This piece forms the front, left side and rear connector area of a bioreactor controller 250 mm wide, 300 deep and 500 high; a 1.5 mm right wall, floor and roof, bent with 1.5 mm inside radii, close round it, and the rear stays open for hands right of x = −46. From mid-width, front and underside (x, y, z), the front clears a 192 × 138 screen at (0, 414), a button at (35, 303), 37 mm pump motors at x −64, z 61, 146 and 231, air fittings at x 88, z 154.5 and 254, and eight panel screws. The side carries 2 kg on rails at z 85 and 410, plus a circuit board; at x −90 the rear takes a 27.5 × 47.5 mains inlet at z 90 and nine connectors from z 30 (water) to 440, with an M4 stud for the mains earth at z 145; a clinch nut at x −54, z 212 takes the M4 screw of the door that closes the rear opening. It is wiped down; 150 a year.

All three faces come from one blank with two bends, so the side with the rails and the rear with the connectors are a single stiff piece with its holes cut in one go. It is laser-cut from 1.5 mm DC01 steel, bent, welded to the other half and powder-coated. The inner face round the earth stud is masked from the powder, which would insulate the earth wire's ring from the steel.

The height is 497 mm, which fits between floor and roof. The free corners of the front are cut back by 3 mm, so they clear the bends of the other half.

The rear strip is 79 mm wide. That holds every connector on a fixed part and leaves about 170 mm open for hands. Connector holes have a flat, so a socket cannot turn while its nut is tightened. Water is lowest, where a leak drips away from the mains.

Front openings are larger than what passes through: 196 × 142 mm for the screen and 46 mm for the pump motors. The visible front panel can then set their exact places.

CAD program (OpenSCAD, mm):

```openscad
// Chassis.

$fn = 96;

SHEET = 1.5;
BEND_R = 1.5;
TOWER_W = 250;
TOWER_H = 500;
TOWER_D = 300;
SIDE = TOWER_W / 2;
DOOR_T = 2;
DOOR_SCREW = [-54, 212];

// rear socket strip, water lowest
STRIP_X = -46;
SOCKET_X = -90;
WATER_VALVE_Z = 30;
INLET_Z = 90;
INLET_CUT = [27.5, 47.5];
EARTH_Z = 145;
MOTOR_SOCKET_Z = 185;
AIR_Z = [225, 260];
SOCKET_Z = [["Heater", 300], ["Foam", 335], ["Pt100", 370], ["pH", 405], ["DO", 440]];

// M16 x 1.5 and 1/2-28, in D holes
BARREL = 16;
BNC_BARREL = 12.7;
BARREL_FLAT = 0.8;

RAIL_Y = 150;
RAIL_Z = [85, 410];
RAIL_HOLES = 180;
BOARD_Z = 255;
BOARD_HOLES = [150, 90];

// holes for self-clinching parts
CLINCH_M3 = 4.2;
CLINCH_M4 = 5.4;

SCREEN_Y = 414;
SCREEN_CUT = [192, 138];
BUTTON_AT = [35, 303];
BOSSES = [[-105, 414], [105, 414], [-105, 350], [105, 350], [35, 250], [35, 30]];
PUMP_BOSSES = [[-75, 189], [-75, 104]];
PUMP_X = -59;
PUMP_Y = [231, 146, 61];
METER_AT = [92, 140];
METER_H = 95;
VALVE_Y = 14.5;
OUTLET_Y = 19;
METER_PORTS = [VALVE_Y, METER_H + OUTLET_Y];

RAIL_STUDS = [for (z = RAIL_Z, s = [-1, 1]) [RAIL_Y + s * RAIL_HOLES / 2, z]];
STANDOFFS = [for (i = [-1, 1], j = [-1, 1])
    [RAIL_Y + i * BOARD_HOLES[0] / 2, BOARD_Z + j * BOARD_HOLES[1] / 2]];

// each hole: u, v, diameter or [width, height], depth of the flat of a D hole
FRONT_HOLES = concat(
    [[0, SCREEN_Y, [SCREEN_CUT[0] + 4, SCREEN_CUT[1] + 4]],
     [BUTTON_AT[0], BUTTON_AT[1], 30]],
    [for (b = concat(BOSSES, PUMP_BOSSES)) [b[0], b[1], 4]],
    [for (y = PUMP_Y) [PUMP_X - 5, y, 46]],
    [for (y = METER_PORTS) [METER_AT[0] - 4, METER_AT[1] + y, 24]]
);
LEFT_HOLES = concat(
    [for (s = RAIL_STUDS) [s[0], s[1], 4]],
    [for (s = STANDOFFS) [s[0], s[1], CLINCH_M3]]
);
REAR_HOLES = concat(
    [[SOCKET_X, INLET_Z, INLET_CUT],
     [SOCKET_X, EARTH_Z, 4],
     [DOOR_SCREW[0], DOOR_SCREW[1], CLINCH_M4]],
    [for (z = concat([WATER_VALVE_Z, MOTOR_SOCKET_Z], AIR_Z))
        [SOCKET_X, z, BARREL + 0.2, BARREL_FLAT]],
    [for (s = SOCKET_Z)
        [SOCKET_X, s[1], (s[0] == "pH" ? BNC_BARREL : BARREL) + 0.2, BARREL_FLAT]]
);

module openings(holes, reach = DOOR_T) {
    linear_extrude(2 * reach, center = true)
        for (h = holes)
            translate([h[0], h[1]])
                difference() {
                    if (is_list(h[2])) square(h[2], center = true);
                    else circle(d = h[2]);
                    if (len(h) > 3)
                        translate([0, h[2] / 2])
                            square([h[2], 2 * h[3]], center = true);
                }
}

// Area within one face of the sheet: bends of radius r on the left, open end on the right.
module bent(r, end) {
    c = BEND_R + SHEET;
    hull() {
        for (y = [c, TOWER_D - c])
            translate([c - SIDE, y]) circle(r);
        translate([end - 1, c - r]) square([1, TOWER_D - 2 * (c - r)]);
    }
}

// Front, left side and rear strip, bent from one sheet.
module folded() {
    translate([0, 0, SHEET])
        linear_extrude(TOWER_H - 2 * SHEET)
            difference() {
                bent(BEND_R + SHEET, SIDE - SHEET);
                bent(BEND_R, SIDE);
                translate([STRIP_X, TOWER_D / 2]) square([TOWER_W, TOWER_D]);
            }
}

module chassis() {
    difference() {
        folded();

        // chamfered corners at the free end of the front
        for (z = [SHEET, TOWER_H - SHEET])
            translate([SIDE - SHEET, 0, z])
                rotate([90, 0, 0])
                    cylinder(r = 2 * BEND_R, h = 4 * SHEET, center = true, $fn = 4);

        rotate([90, 0, 0]) openings(FRONT_HOLES);
        translate([-SIDE, 0, 0]) rotate([90, 0, 90]) openings(LEFT_HOLES);
        translate([0, TOWER_D, 0]) rotate([90, 0, 0]) openings(REAR_HOLES);
    }
}

chassis();
```
